- Outer shell for the lower half of a rear strut on a prosthetic socket; 80 a year. It hides the metal core and keeps the pivot pin from sliding out. It bears knocks and sweat, but none of the wearer's weight.
- Datum: middle of the pin; y outward, z up, x along the pin.
- Pin: 6 mm, 24 mm long, loose in a fork 24 mm wide. A lug 16 mm wide turns in the fork by 15°.
- Core: outer face at y 24.5. A web 33 mm wide stands on it to y 29, from z 8.5 up. The foot's underside lies at z −12 and slants up toward the pin at 35°.
- Fixing points: M3 screws from the limb's side at x ±20.8, z 45, ending at y 27.3.
- A slot frame, 18.5 × 7.2 × 2.4 mm, sits at z 2, from y 28.3 outward; a hex key passes through it, tilted up or down by 22°.
- A heel piece, 43 mm wide, is glued underneath between y 20 and 29.
- The next shell begins at z 51.6.

The pin slides in by hand, so something has to close both its ends. I let the shell do it: two ears, 1.5 mm thick, stand 0.2 mm off the fork's cheeks. The sole wraps 2 mm thick under the foot, and the whole shell slides up from below after the pin is in. Ears, sole and hollows in one piece would make an awkward mould, so it is sintered in PA12.

The outside is a crown of R85 that tops out at y 32, which clears the web. Inside, hollows leave a 1.5 mm wall between ribs, but the groove for the web thins it to 1.1 mm along the web's two edges. The M3 inserts sit near the edges, where the shell is 4.9 mm thick and a 3.5 mm hole does not show through.

Behind the slot frame the opening grows to 13 mm high, so that the tilted key can reach the screws. The heel piece has a pocket 1 mm deep. The shell ends at z 51 and leaves a 0.6 mm seam.

The part in FreeCAD (millimetres):

```python
"""Rear cover."""

import math

import FreeCAD as App
import Part
from FreeCAD import Vector

LUG_END = 12.5
HEEL_Z, HEEL_HALF, SOLE_T, SOLE_SLOPE, EAR_R, EAR_T = -14, 24.5, 2, 35, 4.5, 1.5
KNUCKLE_R = 7
FORK_W = 24
NECK_Y = 6.5
NECK_FILLET = 3
FORK_GAP = 16.2
CORE_Y = 24.5
CROWN_Y, CROWN_R, EDGE_R = 31, 85, 1
SLOT_Z = 2
SLOT_W = 18.5
SLOT_H = 7.2
SLOT_R = 2.4
BEZEL_WALL = 0.6
BEZEL_Y = 28.3
INSERT_IN = 20
INSERT_OUT = 29
INSERT_HALVES = (17.5, 21.5)
INSERT_SUNK = 1
REAR_HALF, REAR_TOP, REAR_CROWN_Y = 25, 51, 32
REAR_SCREWS = [(-20.8, 45), (20.8, 45)]
REAR_WEB = (16.5, 29)
REAR_HOLLOWS = [(-19.3, 7.5, 10, 40), (0, 28, 10, 48), (19.3, 7.5, 10, 40)]
WEB_LOW = 8.5
WINDOW_R, COVER_WALL = 3.5, 1.5  # lightening of blades and covers
HEEL_HOLLOWS = [(-17, 11.5, -11, 8.5), (0, 19.5, -11, -3.8), (17, 11.5, -11, 8.5)]
M3_INSERT_D = 4
M3_ROOM = 0.5
PLAY = 0.2
FAR = 300
LEFT, RIGHT = -1, 1
XY = App.Rotation()
XZ = App.Rotation(Vector(1, 0, 0), 90)  # lays a profile's y along z
YZ = App.Rotation(Vector(1, 1, 1), 120)  # lays a profile's x along y, and its y along z


def sin(degrees):
    return math.sin(math.radians(degrees))


def cos(degrees):
    return math.cos(math.radians(degrees))


def outline(corners, plane=XY):
    """A polygon through (x, y) or (x, y, radius)."""
    points = [plane.multVec(Vector(corner[0], corner[1], 0)) for corner in corners]
    bends = []
    for i, corner in enumerate(corners):
        point = points[i]
        radius = corner[2] if len(corner) > 2 else 0
        if not radius:
            bends.append((point, None, point))
            continue
        back = (points[i - 1] - point).normalize()
        ahead = (points[(i + 1) % len(points)] - point).normalize()
        half = back.getAngle(ahead) / 2
        reach = radius / math.tan(half)
        middle = point + (back + ahead).normalize() * (radius / math.sin(half) - radius)
        bends.append((point + back * reach, middle, point + ahead * reach))
    edges = []
    for i, (start, middle, end) in enumerate(bends):
        if middle is not None:
            edges.append(Part.Arc(start, middle, end).toShape())
        edges.append(Part.LineSegment(end, bends[(i + 1) % len(bends)][0]).toShape())
    return Part.Face(Part.Wire(edges))


def both_sides(corners):
    """The right half of an outline, and its mirror image."""
    return [*corners, *[(-x, *rest) for x, *rest in reversed(corners)]]


def oblong(width, length, radius, centre):
    """A rounded rectangle that faces along y."""
    x, z = width / 2, length / 2
    corners = [(-x, -z, radius), (x, -z, radius), (x, z, radius), (-x, z, radius)]
    return outline(corners, XZ).translated(centre)


def both_ways(face, reach):
    return face.translated(reach * -1).extrude(reach * 2)


def slope_z(y, distance):
    """Height of the slant under a foot or lug that passes the pivot at this distance."""
    return -(distance + y * sin(SOLE_SLOPE)) / cos(SOLE_SLOPE)


def slope_y(z, distance):
    return -(distance + z * cos(SOLE_SLOPE)) / sin(SOLE_SLOPE)


FOOT_Z = HEEL_Z + SOLE_T


def blade_outline():
    return outline([(-HEEL_HALF, HEEL_Z), (HEEL_HALF, HEEL_Z), (REAR_HALF, REAR_TOP), (-REAR_HALF, REAR_TOP)], XZ)


def strut_plan(fork=FORK_W):
    """Seen along the strut: the fork, and the sides that open at 45 degrees to the blade."""
    wide = FORK_W / 2 + CORE_Y - NECK_Y
    return [(fork / 2, -2 * KNUCKLE_R), (fork / 2, NECK_Y + (fork - FORK_W) / 2, NECK_FILLET), (wide, CORE_Y), (wide, 2 * CROWN_Y)]


def heel_recess(grow=0):
    inner, outer = INSERT_HALVES
    shift = grow * math.tan(math.radians(22.5))
    corners = [(inner + shift, INSERT_IN - grow), (outer + grow, INSERT_IN + outer - inner - shift), (outer + grow, CROWN_Y)]
    heel = outline(both_sides(corners)).translated(Vector(0, 0, HEEL_Z)).extrude(Vector(0, 0, INSERT_SUNK))
    heel = heel.common(Part.makeCylinder(CROWN_R - CROWN_Y + INSERT_OUT + grow, 2 * FAR, Vector(0, CROWN_Y - CROWN_R, -FAR)))
    upright = [e for e in heel.Edges if e.BoundBox.ZLength > INSERT_SUNK / 2]
    return heel.makeFillet(1 + grow, upright)


def crown(inset=0):
    return Part.makeCylinder(CROWN_R - inset, 2 * FAR, Vector(0, REAR_CROWN_Y - CROWN_R, -FAR))


def round_crown(cover):
    cylinders = [f for f in cover.Faces if isinstance(f.Surface, Part.Cylinder)]
    return cover.makeFillet(EDGE_R, max(cylinders, key=lambda f: f.Area).Edges)


def cover_hollows():
    """They leave an even wall under the crown, between ribs."""
    hollows = []
    for x, width, low, high in REAR_HOLLOWS + HEEL_HOLLOWS:
        window = oblong(width, high - low, WINDOW_R, Vector(x, CORE_Y, (low + high) / 2))
        hollows.append(window.extrude(Vector(0, CROWN_Y, 0)).common(crown(COVER_WALL)))
    return hollows


def cut_cover_inside(cover):
    half, back = REAR_WEB
    cover = cover.cut(Part.makeBox(2 * (half + PLAY), back + PLAY - CORE_Y, FAR, Vector(-half - PLAY, CORE_Y, WEB_LOW - PLAY)))
    for x, z in REAR_SCREWS:
        cover = cover.cut(Part.makeCylinder(M3_INSERT_D / 2, 3 + M3_ROOM, Vector(x, CORE_Y, z), Vector(0, 1, 0)))
    return cover


toe = KNUCKLE_R * cos(270 - SOLE_SLOPE) + 1
lip = (toe, slope_z(toe, KNUCKLE_R))
tip = (lip[0] - SOLE_T * sin(SOLE_SLOPE), lip[1] - SOLE_T * cos(SOLE_SLOPE))
side = [lip, (slope_y(FOOT_Z, KNUCKLE_R), FOOT_Z), (CORE_Y, FOOT_Z), (CORE_Y, FAR / 2), (2 * CROWN_Y, FAR / 2), (2 * CROWN_Y, HEEL_Z),
        (slope_y(HEEL_Z, KNUCKLE_R + SOLE_T), HEEL_Z, 3), (*tip, EDGE_R)]
ear = [lip, (EAR_R, slope_z(EAR_R, KNUCKLE_R)), (EAR_R, EAR_R, EAR_R - 0.5), (-EAR_R, EAR_R, EAR_R - 0.5), (-EAR_R, toe, EAR_R)]
clear = KNUCKLE_R + 2 * PLAY
relief = [(-KNUCKLE_R, slope_z(-KNUCKLE_R, clear)), (slope_y(FOOT_Z, clear), FOOT_Z), (LUG_END, FOOT_Z), (0, 0)]

cover = both_ways(outline(side, YZ), Vector(2 * HEEL_HALF, 0, 0))
cover = cover.common(both_ways(blade_outline(), Vector(0, FAR, 0)))
cover = cover.common(both_ways(outline(both_sides(strut_plan(FORK_W + 2 * (PLAY + EAR_T)))), Vector(0, 0, FAR)))
cover = cover.common(crown()).removeSplitter()
cover = round_crown(cover)
for hand in (LEFT, RIGHT):
    face = outline(ear, YZ).translated(Vector(hand * (FORK_W / 2 + PLAY), 0, 0))
    cover = cover.fuse(face.extrude(Vector(hand * EAR_T, 0, 0)))
cover = cover.removeSplitter()
cover = cover.cut(both_ways(outline(relief, YZ), Vector(FORK_GAP / 2, 0, 0)))  # clears the hub's lug
cover = cover.cut(heel_recess(0.1))
slot = Vector(0, BEZEL_Y, SLOT_Z)
cover = cover.cut(oblong(SLOT_W + 0.2, SLOT_H + 0.2, SLOT_R + 0.1, slot).extrude(Vector(0, CROWN_Y, 0)))
cover = cover.cut(oblong(SLOT_W - 2 * BEZEL_WALL, SLOT_H + 6, 1, slot).extrude(Vector(0, CORE_Y - BEZEL_Y, 0)))  # room for the keys
for hollow in cover_hollows():
    cover = cover.cut(hollow)
cover = cut_cover_inside(cover)

result = cover.removeSplitter()
Part.show(result)
```
